This shaft carries a small motor's rotor in its bearings and centres the propeller, at up to 53,200 rpm and with an upward pull of 0.9 N; the driving torque goes straight from the rotor cap to the propeller. Measured up from the motor's mounting face, it runs in two ball bearings of 1.5 mm bore at 0.1 to 2.1 mm and 5.2 to 7.2 mm, with inner rings 2.2 mm across, and is pressed into the rotor cap's 2.0 mm bore between 8.3 and 10.3 mm; the propeller needs a 1.5 mm shaft standing 3.8 mm above the cap. Under the lower bearing a 0.2 mm shim and a DIN 6799 1.2 clip, 0.3 mm thick, hold it with at most 0.15 mm of end play, in a hole that is 2 mm deep below the mounting face, and 80,000 are needed a year.

The cap needs a larger diameter than the bearings and a stop to be pressed against, both in the middle of a thin pin. Turning them from bar would cut most of it away, so at 80,000 a year I upset them from wire, turn the clip's groove, then harden and grind. Stainless 420 hardens and resists damp.

The pin is 1.49 mm, a sliding fit in the bearings, and 15.5 mm long. A 2.02 mm collar presses into the cap's 2.0 mm bore. Below it a 2.8 mm shoulder stops the cap at 8.3 mm. The shoulder's underside narrows by a cone to 2.2 mm, so it touches only the upper bearing's inner ring and not its shield. The groove is 1.2 mm in diameter and 0.4 mm wide for the 0.3 mm clip. Both ends and the collar's top have 0.15 mm chamfers to lead them in.

The model, in FreeCAD:

```python
"""Motor shaft."""

import FreeCAD as App
import Part
from FreeCAD import Vector

TUBE_TOP = 6.6
FLANGE_W = 0.6
INNER_RING_D = 2.2
RECESS_H = 0.7
BELL_TOP = 10.3
CEILING_Z = 8.3
SHAFT_D = 1.49
SHAFT_TIP = 14.1
SHAFT_END = -1.4
SHAFT_CHAMFER = 0.15
COLLAR_D = 2.02
COLLAR_Z, COLLAR_TOP = TUBE_TOP + FLANGE_W, BELL_TOP - 0.1
SHOULDER_D, SHOULDER_CONE = 2.8, 0.3  # the bell is pressed home on it; its cone meets only the bearing's inner ring
LOWER_BEARING_Z = RECESS_H - FLANGE_W
SHIM_T, END_PLAY = 0.2, 0.05
GROOVE_D = 1.2
GROOVE_W = 0.4
SHIM_Z = LOWER_BEARING_Z - END_PLAY - SHIM_T


def make_ring(outer, inner, height, z):
    base = Vector(0, 0, z)
    return Part.makeCylinder(outer / 2, height, base).cut(Part.makeCylinder(inner / 2, height, base))


def is_rim(edge, diameter, z):
    return (
        isinstance(edge.Curve, Part.Circle)
        and abs(edge.Curve.Radius - diameter / 2) < 1e-4
        and abs(edge.Curve.Center.z - z) < 1e-4
    )


shaft = Part.makeCylinder(SHAFT_D / 2, SHAFT_TIP - SHAFT_END, Vector(0, 0, SHAFT_END))
collar = Part.makeCylinder(COLLAR_D / 2, COLLAR_TOP - COLLAR_Z, Vector(0, 0, COLLAR_Z))
cone = Part.makeCone(INNER_RING_D / 2, SHOULDER_D / 2, SHOULDER_CONE, Vector(0, 0, COLLAR_Z))
shoulder = Part.makeCylinder(
    SHOULDER_D / 2, CEILING_Z - COLLAR_Z - SHOULDER_CONE, Vector(0, 0, COLLAR_Z + SHOULDER_CONE)
)
shaft = shaft.multiFuse([collar, cone, shoulder]).removeSplitter()

rims = [
    e
    for e in shaft.Edges
    if is_rim(e, SHAFT_D, SHAFT_END) or is_rim(e, SHAFT_D, SHAFT_TIP) or is_rim(e, COLLAR_D, COLLAR_TOP)
]
shaft = shaft.makeChamfer(SHAFT_CHAMFER, rims)
shaft = shaft.cut(make_ring(COLLAR_D, GROOVE_D, GROOVE_W, SHIM_Z - GROOVE_W))

result = shaft
Part.show(result)
```
